- Closes the rear of a servo motor, carries the rear bearing and holds the encoder's mount.
- Datum: joint face on the housing, rearward positive. Angles are seen from behind, from the right.
- Housing: 75 mm bore, 6.5 mm deep; M4 threads on an 83 mm circle at 31.5° and every 90°.
- Bearing 35 x 11 mm, from -5 to +6 mm, free to slide; a wave washer behind it works at 1.7 mm high. Load 149 N across, 50 N preload.
- A 12 mm shaft passes through.
- Outline: the motor's 80 mm frame, with notched corners, so that a key reaches the motor's M5 mounting screws from behind. They stand on a 90 mm circle at 45° and every 90°.
- Phase socket, 12.6 x 4.6 mm (5.2 mm over its catch), passes through 25.6 mm from the axis at 75°. Its foot, 17 mm wide, reaches +6.8 mm.
- Encoder cover: joint face at 10.5 mm, 67 mm bore, M3 screws on an 83 mm circle at 58.5° and every 90°, reaching in 5 mm.
- Encoder mount: M3 screws 24.3 mm from the axis at 0° and 180°, seats at 12 mm. An earth screw sits likewise at 270°.
- Other wiring on the stator reaches +2.4 mm, out to 34.4 mm from the axis.
- IP65, about 120 °C; 20,000 a year.

One piece has to line up the bearing, housing and cover, so both spigots and the bearing seat are turned on one die casting. A380 fills the bosses and thin web, and the die cores most of the holes.

The web is 3 mm thick. A 42.5 mm boss reaches forward from it to -5 mm and surrounds the full width of the bearing. The seat runs on to 7.7 mm, which leaves exactly the washer's 1.7 mm. The trough round the boss gives the stator's wiring its room.

Each spigot has 0.05 mm of play and a groove whose floor lies 0.75 mm from the bore, which squeezes a 1 mm O-ring by a quarter. The M4 screws and the cover's M3 screws stand outside those rings. Three pads rise 1.5 mm, so only small faces need machining. Bosses on the front of the web give their M3 threads 7 mm of metal. The socket's window is 14.2 x 6.6 mm, 0.8 to 1 mm clear of the sides of its body, 0.5 mm at the corners and 0.4 mm where the catch passes.

The part in CadQuery (millimetres):

```python
"""Rear shield.

z = 0 is the joint face on the housing, and z runs rearward.
A size that ends in _AT is a distance behind the motor's mounting face; the joint face lies at REAR_AT.
"""

import math
import cadquery as cq

FRAME = 80
FLANGE_T = 8
SCREW_PCD = 83
SHIELD_ANGLE = 31.5
COVER_ANGLE = 90 - SHIELD_ANGLE
SHIELD_HOLE = 4.5
SINK_D = 7.4
SINK_DEPTH = 4.2
M3 = 3
STOCK = 0.5
DRAFT_OUT = 1.5
DRAFT_IN = 3
DRAFT_PIN = 6
ROOT_R = 1
LEAD_IN = 0.5
GLAND_DEPTH = 0.75
GLAND_W = 1.5
GLAND_FROM = 0.7  # from the joint's face
SPIGOT_PLAY = 0.05  # the rotor stands 0.025 off centre at most, in a gap of 0.5
REAR_SPIGOT = (6, 2.3)  # bears on 3.3
COVER_SPIGOT = (4.5, 2.5)
HOUSING_L = 93
NOTCH_R = 6
REAR_SEAT_D = 75  # JS7; the stator passes it without touching
HOUSING_AT = FLANGE_T
REAR_AT = HOUSING_AT + HOUSING_L
REAR_BEARING = (15, 35, 11, 6)
REAR_BEARING_AT = 96
WAVE_HIGH = 1.7  # 2.8 free: 50 N of preload
WAVE_AT = REAR_BEARING_AT + REAR_BEARING[2]
REAR_T = 10.5
REAR_NOTCH = 27.3
REAR_CORNER_R = 3.5
REAR_EDGE_R = 1.2
REAR_WEB = 3
REAR_BOSS_D = 42.5
REAR_SHAFT_HOLE = 15
WINDOW = (14.2, 6.6)  # round the phase socket
WINDOW_CORNER = 1.8
PAD_R = 24.3  # pads for the encoder's mount and the earth screw
PAD_D = 8
PAD_H = 1.5
PAD_BOSS_H = 2.5
WING_ANGLES = (0, 180)
EARTH_ANGLE = 270
COVER_SEAT_D = 67  # H8
COVER_THREAD = (M3, 6.5)
COVER_DRILL = (2.5, 8)
PHASE_ANGLE = 75
PHASE_R = 25.6


def polar(radius, angle):
    return radius * math.cos(math.radians(angle)), radius * math.sin(math.radians(angle))


def lean(length, draft):
    return length * math.tan(math.radians(draft))


def pinwheel(angle):
    return [polar(SCREW_PCD / 2, angle + 90 * k) for k in range(4)]


SHIELD_PLACES = pinwheel(SHIELD_ANGLE)
COVER_PLACES = pinwheel(COVER_ANGLE)
PAD_PLACES = [polar(PAD_R, angle) for angle in (*WING_ANGLES, EARTH_ANGLE)]
PHASE_PLACE = polar(PHASE_R, PHASE_ANGLE)


def level(z):
    """A workplane parallel to the joint face, at height z."""
    return cq.Workplane("XY", origin=(0, 0, z))


def half_section(points, rounded=(), radius=ROOT_R):
    """A closed (r, z) outline to revolve about z, with the listed corners rounded."""
    section = cq.Sketch().polygon([*points, points[0]])
    for k in rounded:
        corner = cq.selectors.NearestToPointSelector((*points[k], 0))
        section = section.reset().vertices(corner).fillet(radius)
    return section


def turned(section):
    """The solid that a half section sweeps about z."""
    return cq.Workplane("XZ").placeSketch(section).revolve(360, (0, 0, 0), (0, 1, 0))


def spigot_cut(d, length, face, way, outside):
    """What the lathe takes off round a spigot with its O-ring groove; way is +1 or -1 along z from the joint's face."""
    r, floor = (d - SPIGOT_PLAY) / 2, d / 2 - GLAND_DEPTH
    steps = [(outside, 0), (r, 0), (r, GLAND_FROM), (floor, GLAND_FROM), (floor, GLAND_FROM + GLAND_W), (r, GLAND_FROM + GLAND_W),
             (r, length - LEAD_IN), (r - 2 * LEAD_IN, length + LEAD_IN), (outside, length + LEAD_IN)]
    return half_section([(x, face + way * z) for x, z in steps])


def tapped_outline(thread, drill, mouth, way):
    """(r, z) of a blind tapped hole on the axis, from its countersunk mouth to the drill's point."""
    (d, deep), (core, drilled) = thread, drill
    steps = [(d / 2 + 0.2, 0), (d / 2, 0.2), (d / 2, deep), (core / 2, deep), (core / 2, drilled), (0, drilled + lean(core / 2, 20))]
    return [(r, mouth + way * z) for r, z in steps]


def tapped_hole(thread, drill):
    """A blind tapped hole that goes down from z = 0."""
    return turned(half_section([(0, 0), *tapped_outline(thread, drill, 0, -1)]))


def notched_square(width, notch, corner, root=NOTCH_R):
    """The outline of housing and rear shield: a square whose corners are notched for the mounting screws."""
    inner = cq.selectors.BoxSelector((-notch - 1, -notch - 1, -1), (notch + 1, notch + 1, 1))
    return (
        cq.Sketch()
        .rect(width, 2 * notch)
        .rect(2 * notch, width)
        .clean()
        .vertices(inner)
        .fillet(root)
        .reset()
        .vertices(">X or <X or >Y or <Y")
        .fillet(corner)
    )


def cast_boss(radius, face, end, draft):
    """A round boss from a cast face to its end, with draft and a fillet at its root."""
    sunk, skirt = face - math.copysign(ROOT_R, end - face), radius + 1.5 * ROOT_R
    return half_section([(0, sunk), (skirt, sunk), (skirt, face), (radius, face), (radius - lean(abs(end - face), draft), end), (0, end)], (3,))


def rear_shield_casting():
    """As it leaves the die; z = 0 is the face that bears on the housing."""
    spigot, cover, boss = REAR_SEAT_D / 2, COVER_SEAT_D / 2, REAR_BOSS_D / 2
    front, back = -REAR_SPIGOT[0], REAR_T + COVER_SPIGOT[0]
    floor, boss_end, seat_floor = REAR_T - REAR_WEB, REAR_BEARING_AT - REAR_AT, WAVE_AT + WAVE_HIGH - REAR_AT
    height = REAR_T + 2 * STOCK
    draft = lean(height, DRAFT_OUT)
    bottom = notched_square(FRAME, REAR_NOTCH, REAR_CORNER_R)
    top = notched_square(FRAME - 2 * draft, REAR_NOTCH - draft, REAR_CORNER_R - draft, NOTCH_R + draft)
    casting = (
        level(-STOCK)
        .placeSketch(bottom, top.moved(cq.Location((0, 0, height))))
        .loft(ruled=True)
        .edges(">Z")
        .fillet(REAR_EDGE_R)
        .union(turned(cast_boss(spigot + STOCK, -STOCK, front, DRAFT_IN)))
        .union(turned(cast_boss(cover + STOCK, REAR_T + STOCK, back, DRAFT_IN)))
    )

    # Room for the stator's wiring in front and for the encoder's mount behind
    inside = spigot - REAR_SPIGOT[1]
    casting = casting.cut(turned(half_section([(0, front), (inside, front), (inside - lean(floor - front, DRAFT_IN), floor), (0, floor)], (2,))))
    inside = cover - COVER_SPIGOT[1]
    casting = casting.cut(turned(half_section([(0, back), (inside, back), (inside - lean(COVER_SPIGOT[0], DRAFT_PIN), REAR_T), (0, REAR_T)], (2,))))

    # Bearing boss with its cored seat, pads and their bosses
    casting = casting.union(turned(cast_boss(boss, floor, boss_end, DRAFT_OUT)))
    pad = turned(cast_boss(PAD_D / 2, REAR_T, REAR_T + PAD_H + STOCK, DRAFT_PIN))
    for x, y in PAD_PLACES:
        casting = casting.union(pad.translate((x, y, 0)))
    casting = casting.union(level(floor).pushPoints(PAD_PLACES).circle(PAD_D / 2).extrude(-PAD_BOSS_H, taper=DRAFT_PIN))
    core, hole = REAR_BEARING[1] / 2 - STOCK / 2, REAR_SHAFT_HOLE / 2
    casting = casting.cut(turned(half_section(
        [(0, boss_end), (core, boss_end), (core - lean(seat_floor - boss_end, DRAFT_IN), seat_floor - STOCK), (hole, seat_floor - STOCK),
         (hole + lean(REAR_WEB, DRAFT_PIN), REAR_T), (0, REAR_T)], (2,))))
    window = (
        cq.Workplane(cq.Plane(origin=(*PHASE_PLACE, floor), xDir=(*polar(1, PHASE_ANGLE - 90), 0), normal=(0, 0, 1)))
        .placeSketch(cq.Sketch().rect(*WINDOW).vertices().fillet(WINDOW_CORNER))
        .extrude(REAR_WEB + ROOT_R, taper=-DRAFT_PIN)
    )
    casting = casting.cut(window)

    # Cored holes and counterbores of the shield screws
    casting = casting.cut(
        level(-STOCK).pushPoints(SHIELD_PLACES).circle(SHIELD_HOLE / 2 - STOCK).extrude(REAR_T - SINK_DEPTH + 2 * STOCK, taper=-DRAFT_IN)
    )
    casting = casting.cut(
        level(REAR_T + STOCK).pushPoints(SHIELD_PLACES).circle((SINK_D - STOCK) / 2).extrude(-SINK_DEPTH, taper=DRAFT_PIN)
    )

    # Cored starts for the holes of the cover screws
    return casting.cut(
        level(REAR_T + STOCK).pushPoints(COVER_PLACES).circle(COVER_DRILL[0] / 2).extrude(-COVER_THREAD[1], taper=DRAFT_IN)
    )


seat, boss_end, seat_floor = REAR_BEARING[1] / 2, REAR_BEARING_AT - REAR_AT, WAVE_AT + WAVE_HIGH - REAR_AT
shield = (
    rear_shield_casting()
    .cut(turned(spigot_cut(REAR_SEAT_D, REAR_SPIGOT[0], 0, -1, FRAME)))
    .cut(turned(spigot_cut(COVER_SEAT_D, COVER_SPIGOT[0], REAR_T, 1, FRAME)))
    .cut(turned(half_section([(0, boss_end), (seat + LEAD_IN, boss_end), (seat, boss_end + LEAD_IN), (seat, seat_floor), (0, seat_floor)])))
    .cut(level(REAR_T + PAD_H).pushPoints(PAD_PLACES).circle(PAD_D / 2).extrude(STOCK))
    .copyWorkplane(level(REAR_T))
    .pushPoints(SHIELD_PLACES)
    .cboreHole(SHIELD_HOLE, SINK_D, SINK_DEPTH)
)
cover_hole = tapped_hole(COVER_THREAD, COVER_DRILL)
for x, y in COVER_PLACES:
    shield = shield.cut(cover_hole.translate((x, y, REAR_T)))
shield = shield.copyWorkplane(level(REAR_T + PAD_H)).pushPoints(PAD_PLACES).hole(M3)

result = shield
```
